Keep fine dust out of a ball nut and its grease in, at both ends: 6,000 pieces a year.

The screw turns in the opening at up to 3,000 rpm. It has four right-hand starts of 20 mm lead, 19 mm over the crests and 16.7 mm at the roots. Measured along the screw axis from the nut's middle, one groove crosses the x axis at z = 17.35.

The end recess is 28 mm in diameter, open at z = 28.5. A steel retaining ring lies in it with its top at z = 24.0. Above that the wall has a groove 29.4 mm in diameter, from z = 25.0 to 26.3. A pocket 5 mm wide (x 7 to 12, round end at y = 14) breaks out through the recess wall and must be shut too. Before fitting, the nut sits on a plain 16.6 mm tube, which the part should grip. Expect grease and 5 to 70 °C. Fitters will prise it out and renew it.

A round lip would leave the four grooves open, so the opening copies the screw's cross-section, twisted at its lead. It is 0.15 mm smaller in radius at crests and roots. At the roots it is 16.4 mm across, so it also grips the 16.6 mm tube.

TPU is elastic enough for this and can be injection moulded. The lip is 0.6 mm thick and hangs on a web of the same thickness at 45 degrees, which lets it give without heavy drag.

A 29.2 mm bead snaps into the wall groove and can be prised out again. Underneath, a small rib is squeezed 0.3 mm against the retaining ring. An ear fills the outer part of the pocket with the same squeeze. It shuts that gap and also keys the wiper, so the lobes stay in phase with the screw's grooves. Wear and drag at 3,000 rpm are to be tested.

CAD program (CadQuery, mm):

```python
"""Wiper. Its z = 0 lies on top of the retaining ring, 24.0 mm from the nut's middle."""

from math import acos, cos, degrees, radians, sin, tan
import cadquery as cq

LEAD = 20
SCREW_D, ROOT_D, BALL_D = 19, 16.7, 3.5
STARTS = 4  # the balls run in one of them; the wipers fit no screw with fewer
TRACK_R = (ROOT_D + BALL_D) / 2
RETURN_R = 15
CHANNEL_D = 3.8
RETURN_ANGLE = degrees(acos(TRACK_R / RETURN_R))
EXIT_Z = LEAD * (1 - RETURN_ANGLE / 360)
POCKET_W, POCKET_END = 5, 14
POCKET_START = -1.5  # the pocket's other end, inside the recess
POCKET_X = TRACK_R + CHANNEL_D / 2 - POCKET_W / 2
RECESS_D = 28
RECESS_Z = 22.8
GROOVE_W = 1.3
GROOVE_LAND = 0.9
GROOVES_Z = (RECESS_Z, RECESS_Z + GROOVE_W + GROOVE_LAND)
CLIP_T = 1.2
RIM_D, RIM_H, EAR_H, EAR_START = 25, 0.5, 4, 6
WIPER_Z, WIPER_T, BEAD_D = RECESS_Z + CLIP_T, 2.5, 29.2
BEAD_H = GROOVES_Z[1] + GROOVE_W - WIPER_Z
LIP_D, KNEE_D, LIP_T, LOBE_R = 23, 20, 0.6, 40  # the lip hangs on a web at 45 degrees, which lets it give
WIPE = 0.15  # so far it gives on the screw's crests and roots
SQUEEZE, RIB_W = 0.3, 1  # the rib presses on the circlip, the ear on the pocket's wall


def polar(r, angle):
    return r * cos(radians(angle)), r * sin(radians(angle))


def wiper_opening():
    """The screw's cross-section, twisted at its lead and in phase with the raceway."""
    crest, root = SCREW_D / 2 - WIPE, ROOT_D / 2 - WIPE
    offset = LOBE_R - root
    # Half the angle that a lobe spans between the crests
    half = degrees(acos((LOBE_R**2 - crest**2 - offset**2) / (2 * crest * offset)))
    phase = 360 * (WIPER_Z - EXIT_Z) / LEAD
    step = 360 / STARTS
    outline = cq.Workplane("XY").moveTo(*polar(crest, phase - half))
    for start in range(STARTS):
        angle = phase + start * step
        outline = (
            outline
            .threePointArc(polar(root, angle), polar(crest, angle + half))
            .threePointArc(polar(crest, angle + step / 2), polar(crest, angle + step - half))
        )
    return outline.close().twistExtrude(WIPER_T, 360 * WIPER_T / LEAD)


seat, bead, rim, lip, knee = RECESS_D / 2, BEAD_D / 2, RIM_D / 2, LIP_D / 2, KNEE_D / 2
under, web, bend = WIPER_T - LIP_T, lip - knee, LIP_T * tan(radians(45 / 2))
wiper = (
    cq.Workplane("XZ")
    .polyline([
        (0, under), (knee, under), (knee + under, 0),
        (seat - RIB_W, 0), (seat - RIB_W + SQUEEZE, -SQUEEZE), (seat - SQUEEZE, -SQUEEZE), (seat, 0),
        (seat, BEAD_H - GROOVE_W), (bead, BEAD_H - GROOVE_W / 2), (bead, BEAD_H), (seat, BEAD_H),
        (seat, WIPER_T + RIM_H), (rim, WIPER_T + RIM_H), (rim, WIPER_T),
        (lip, WIPER_T), (lip, WIPER_T - web + bend), (knee + bend, WIPER_T), (0, WIPER_T),
    ])
    .close()
    .revolve(360, (0, 0, 0), (0, 1, 0))
)

# The ear keys the wiper in the pocket, and shuts it
ear = (
    cq.Workplane("XY")
    .center(POCKET_X, (POCKET_START + POCKET_END) / 2)
    .slot2D(POCKET_END - POCKET_START + 2 * SQUEEZE, POCKET_W + 2 * SQUEEZE, 90)
    .extrude(EAR_H)
    .cut(cq.Workplane("XY").circle(rim).extrude(EAR_H))
    .cut(cq.Workplane("XY").rect(BEAD_D, 2 * EAR_START).extrude(EAR_H))
)

result = wiper.union(ear).cut(wiper_opening())
```
